The obstacle sensor on a drone's roof is a small housing split at a level plane, and this is its upper half; positions count from the middle of that plane. The lower half meets it on an outline of 24.6 x 27.6 mm, with a boss out to 13.4 mm on each long side; four 5 mm infrared lamps lie in the plane and point ahead, back and to both sides, their tips 14.4 mm out fore and aft and 14.9 mm at the sides, while a 5 mm receiver stands upright 0.6 mm behind the middle, with the top of its 5.8 mm flange 2.6 mm up and its dome ending 10.2 mm up. A circuit board's upper face lies 4.3 mm below the plane, and 1.4 mm screws come up through it at (-6, -9.6) and (6, 9.6). The receiver must see reflections and not the lamps themselves. Make 200,000 a year.

Since the split runs through the lamps' axes, each half needs only half of each 5.15 mm hole. The lamps are laid in, and the mould needs no slides. The part is ABS with walls of 1.1 mm.

A block 19.8 mm wide and 6.9 mm high stands on low shoulders that match the lower half. A boss on each side carries the wall out round the side lamps, whose tips then stand 1.5 mm proud.

Light from the lamps also strays inside the housing. A sleeve therefore hangs from the roof round the receiver. If it ended at the top of the flange, the 6.9 mm from there down to the board would stay open beside the lamps, and stray light would enter the receiver through the flange and the underside. So the sleeve reaches down to 0.2 mm above the board, which is 4.1 mm below the plane. At 3 mm above the plane its bore widens from 5.15 to 6.2 mm, which clears the flange by 0.2 mm all round, and from there it opens to 6.35 mm at the foot. Its outside narrows from 8.2 mm at the roof to 8 mm at the foot, since a sleeve that is thicker at its foot would lock in the mould. That leaves a wall of 0.8 mm at the foot.

Two posts reach down to the board and take the screws from below. The same screws thus close the housing and clamp the board. The top has two sunk, ribbed fields 0.3 mm deep and a low rim round the dome.

The model, in build123d:

```python
"""Head top. The middle of the split plane lies at (0, 0, 69.7), since heights count from the aircraft's datum; Y runs to the back."""

import math
from build123d import *

SLOPE, RIB_SLOPE, SHUT_SLOPE = (math.tan(math.radians(a)) for a in (1, 0.6, 4))  # draft of walls; of ribs, bosses and bores; of notches, where steel shuts on steel
CASE_WALL = 1.1
PILOT = {1.4: 1.1, 1.7: 1.35, 2.2: 1.75}  # thread-forming screws
BOSS = {1.4: 3.1, 1.7: 3.6, 2.2: 4.6}
SMALL_BOARD_T = 0.8
HEAD_L = 27.6
HEAD_W = 19.8
HEAD_FULL_W = 24.6
HEAD_Z0 = 62.5
HEAD_SEAM = 69.7
HEAD_STEP = 70.9
HEAD_Z1 = 76.6
HEAD_BILGE, HEAD_EDGE = 3.4, 0.45  # radius of the two long lower edges, and of the others
SIDE_BOSS, SIDE_BOSS_H = [(9, -6, 0), (13.4, -3.8, 0.3), (13.4, 3.8, 0.3), (9, 6, 0)], {1: 4.7, -1: 3.9}  # round each side lens; its height over and under the seam
END_PANEL_W, END_PANEL_DEPTH = 18, 0.2  # sunk in the front and the back; it runs out at the lower edge
GRILLE, GRILLE_DEPTH = [(4.8, -11.4, 0), (8.4, 0, 0), (4.8, 11.4, 0)], 0.3
GRILLE_RIBS, GRILLE_RIB_W = [(2.05 + 1.25 * k, length) for k, length in enumerate((21.8, 21.8, 19.6, 11.8, 4))], 0.65
EMITTERS = [(7.9, 0), (7.4, 90), (7.9, 180), (7.4, 270)]
RECEIVER_Y = 0.6
RECEIVER_Z = 71.3
HEAD_BOARD_Z = 64.6
HEAD_SCREWS = [(-6, -9.6), (6, 9.6)]


def both(half):
    """A whole outline from its right half."""
    return half + [(-x, y, r) for x, y, r in reversed(half) if x]


def rect(x0, x1, y0, y1, r=0):
    (x0, x1), (y0, y1) = sorted((x0, x1)), sorted((y0, y1))
    return [(x0, y0, r), (x1, y0, r), (x1, y1, r), (x0, y1, r)]


def around(x, y, w, h, r=0):
    return rect(x - w / 2, x + w / 2, y - h / 2, y + h / 2, r)


def bends(corners):
    """Each corner of a closed outline with the ways into and out of it, and the angle through which it turns."""
    points = [Vector(x, y) for x, y, _ in corners]
    for before, p, after, corner in zip(points[-1:] + points[:-1], points, points[1:] + points[:1], corners):
        u, v = (p - before).normalized(), (after - p).normalized()
        yield p, u, v, math.atan2(u.cross(v).Z, u.dot(v)), corner[2]


def inside(corners, by):
    """The anticlockwise outline (x, y, corner radius) moved inward."""
    out = []
    for p, u, v, turn, r in bends(corners):
        q = p + Vector(0, 0, 1).cross(u + v).normalized() * (by / math.cos(turn / 2))
        out.append((q.X, q.Y, r and max(r - by * math.copysign(1, turn), 0.15)))
    return out


def ring(corners, z=0):
    """The outline as a wire of lines and arcs at height z."""
    arcs, up = [], Vector(0, 0, z)
    for p, u, v, turn, r in bends(corners):
        reach = r * abs(math.tan(turn / 2))
        crest = p + (v - u).normalized() * (r / math.cos(turn / 2) - r) if r else p
        arcs.append((p - u * reach + up, crest + up, p + v * reach + up, r))
    edges = []
    for (start, crest, end, r), following in zip(arcs, arcs[1:] + arcs[:1]):
        edges += [Edge.make_three_point_arc(start, crest, end)] if r else []
        edges.append(Edge.make_line(end, following[0]))
    return Wire(edges)


def stack(corners, *levels):
    """A body through the outline at levels (z, inset)."""
    return Solid.make_loft([ring(inside(corners, by), z) for z, by in sorted(levels)], ruled=True)


def drafted(corners, z0, z1, by=0, slope=SLOPE):
    """The outline at z0, narrowing toward z1."""
    return stack(corners, (z0, by), (z1, by + abs(z1 - z0) * slope))


def tray(corners, z0, z1, by, r):
    """The outline at z0, narrowing toward z1, where its edge is rounded."""
    body = drafted(corners, z0, z1, by)
    return body.fillet(r, body.edges().group_by(Axis.Z)[-1 if z1 > z0 else 0])


def peg(x, y, z0, z1, d, slope=SLOPE):
    """A round boss or pin of diameter d at z0, narrowing toward z1."""
    base = Plane((x, y, z0), z_dir=(0, 0, z1 - z0), x_dir=(1, 0, 0))
    return Solid.make_cone(d / 2, d / 2 - abs(z1 - z0) * slope, abs(z1 - z0), base) if slope else Solid.make_cylinder(d / 2, abs(z1 - z0), base)


def bore(x, y, z0, z1, d):
    return peg(x, y, z0, z1, d, 0)


def rod(start, way, length, d):
    return Solid.make_cylinder(d / 2, length, Plane(start, z_dir=way))


def turned(profile):
    """A profile (r, z) revolved about z."""
    return Solid.revolve(Plane.XZ * Face(ring([(*p, 0)[:3] for p in profile])), 360, Axis.Z)


def pilot(x, y, z0, z1, size):
    """The hole for a thread-forming screw that enters at z0, with its lead-in; it grips, so it has no draft."""
    r, way = PILOT[size] / 2, math.copysign(1, z1 - z0)
    return turned([(0, z0 - way * 0.01), (r + 0.2, z0 - way * 0.01), (r, z0 + way * 0.25), (r, z1), (0, z1)]).moved(Pos(x, y))


def pair(x, y):
    return [(x, y), (-x, y)]


def cut(*tools):
    add(list(tools), mode=Mode.SUBTRACT)


def head_half(way, by=0.0):
    """The top (1) is a block on two stepped shoulders, the base (-1) a tub; each has half of the square side bosses. by is the depth under the skin."""
    seam, inset, corner = HEAD_SEAM - way * by, by * (1 - SLOPE), HEAD_EDGE + 0.1 + by
    length = HEAD_L - 2 * END_PANEL_DEPTH * (by > 0)
    bosses = drafted(both(SIDE_BOSS), seam, HEAD_SEAM + way * (SIDE_BOSS_H[way] - by), inset)
    if way > 0:
        block = tray(around(0, 0, HEAD_W, length, corner), seam, HEAD_Z1 - by - GRILLE_DEPTH / 2 * (by > 0), inset, HEAD_EDGE)
        return [block, bosses] if by else [block, bosses, drafted(around(0, 0, HEAD_FULL_W, length, corner), seam, HEAD_STEP)]
    tub = drafted(around(0, 0, HEAD_FULL_W, length), seam, HEAD_Z0 + by, inset)
    tub = tub.fillet(HEAD_BILGE - by, [e for e in tub.edges().group_by(Axis.Z)[0] if abs(e.center().Y) < 1])
    return [tub.fillet(HEAD_EDGE + 0.1, [e for e in tub.edges() if abs(e.center().Y) > 1 and e.center().Z < seam - 1]), bosses]


def end_panels():
    """The shallow fields round the front and the rear lens."""
    drafts = [(z, -abs(z - HEAD_SEAM) * SLOPE) for z in (HEAD_Z0 - 1, HEAD_SEAM, HEAD_Z1 + 1)]
    field = stack(rect(-END_PANEL_W / 2, END_PANEL_W / 2, HEAD_L / 2 - END_PANEL_DEPTH, HEAD_L), *drafts)
    return [field, field.moved(Rot(0, 0, 180))]


def emitter_place(r, heading):
    return Rot(0, 0, heading) * Pos(r, 0, HEAD_SEAM)


def emitter_holes():
    return [rod((1.1, 0, 0), (1, 0, 0), 10, 5.15).moved(emitter_place(*e)) for e in EMITTERS]


with BuildPart() as top:
    add(head_half(1))
    cut(*head_half(1, CASE_WALL), *emitter_holes(), *end_panels())
    with BuildSketch(Plane.XY.offset(HEAD_Z1)) as grille:  # two sunk fields with ribs, either side of a plain strip
        add(Face(ring(both(GRILLE))))
        Rectangle(2.2, HEAD_L, mode=Mode.SUBTRACT)
        for x, length in GRILLE_RIBS:
            with Locations(*pair(x, 0)):
                Rectangle(GRILLE_RIB_W, length, mode=Mode.SUBTRACT)
        with Locations((0, RECEIVER_Y)):
            Circle(3.5, mode=Mode.SUBTRACT)
    extrude(grille.sketch, -GRILLE_DEPTH, mode=Mode.SUBTRACT)
    add(peg(0, RECEIVER_Y, HEAD_Z1 - 0.1, HEAD_Z1 + 0.3, 6.9, 0.5))  # rim round the dome
    add([peg(x, y, HEAD_Z1 - 0.6, HEAD_BOARD_Z + SMALL_BOARD_T, BOSS[1.4] + 0.25, RIB_SLOPE) for x, y in HEAD_SCREWS])
    add(peg(0, RECEIVER_Y, HEAD_Z1 - 0.6, HEAD_BOARD_Z + SMALL_BOARD_T + 0.2, 8.2, RIB_SLOPE))  # sleeve against stray light, down to just above the board
    cut(peg(0, RECEIVER_Y, HEAD_BOARD_Z + SMALL_BOARD_T, RECEIVER_Z + 1.4, 6.35, RIB_SLOPE))  # room in it for the receiver's flange
    cut(bore(0, RECEIVER_Y, HEAD_SEAM, HEAD_Z1 + 1, 5.15), *(pilot(x, y, HEAD_BOARD_Z + SMALL_BOARD_T, HEAD_SEAM + 2, 1.4) for x, y in HEAD_SCREWS))

result = top.part
```
